A pin-tumbler lock needs the pin that rests on the shallowest of its key's five cuts, whose floor lies 1.3 mm from the plug's axis, is 2 mm wide and has 45 degree flanks that lift the pin as the key slides in. The pin moves in a 3 mm chamber of a plug 12.95 mm in diameter, below a spring-loaded driver; with the right key in, the joint between the two must lie within 0.1 mm of the plug's surface and never above it, and the pin must pass the 3 mm chambers of the surrounding housing without catching as the plug turns. One goes into each lock of this key code; 30,000 locks are made a year, in many codes.

Length decides whether this pin works. From the cut's floor at 1.3 mm to the plug's surface at 6.475 mm is 5.175 mm; the pin is 5.08 mm long, so its top lies 0.095 mm under the surface.

It is turned from brass C360 wire and tumbled. The diameter of 2.9 mm leaves 0.05 mm a side in the chamber, enough to slide freely without leaning much.

The lower end is a 45 degree cone, to match the flanks that lift it, and ends in a 0.6 mm flat that sits well within the 2 mm floor of the cut.

The upper edge is rounded to 0.9 mm, and the pin cannot do without this. The plug's surface falls away to both sides of the pin's middle, so a square edge, 1.45 mm out, would lie 6.54 mm from the plug's axis, 0.07 mm above the surface, and catch in the housing. The round crown reaches only 6.41 mm, 0.07 mm under the surface. It also guides the pin into the housing's chamber when the sliding key lifts it.

CAD program (CadQuery, mm):

```python
"""Key pin A. Its round crown finds the housing's chamber.

Z = 0 is the pin's lower end, on the cut's floor, 1.3 mm from the plug's axis; Z points outward.
KEY_X (the back of the key's blade) and PIN_TOP are measured from the plug's axis.
"""

import cadquery as cq

PIN_D = 2.9
PIN_CROWN = 0.9
BLADE_W = 8
CUT_DEPTHS = {"A": 0.3, "B": 0.8, "C": 1.3, "D": 1.8}
KEY_X = -6.4
PIN_TOP = 6.38


def revolved(corners):
    """A round piece about Z, from its (radius, z) corners."""
    return cq.Workplane("XZ").polyline(corners).close().revolve(360, (0, 0, 0), (0, 1, 0))


def key_pin_corners(size):
    r, length = PIN_D / 2, PIN_TOP - KEY_X - BLADE_W + CUT_DEPTHS[size]
    return [(0, 0), (0.3, 0), (r, r - 0.3), (r, length), (0, length)]


size = "A"

result = revolved(key_pin_corners(size)).faces(">Z").edges("%CIRCLE").fillet(PIN_CROWN)
```
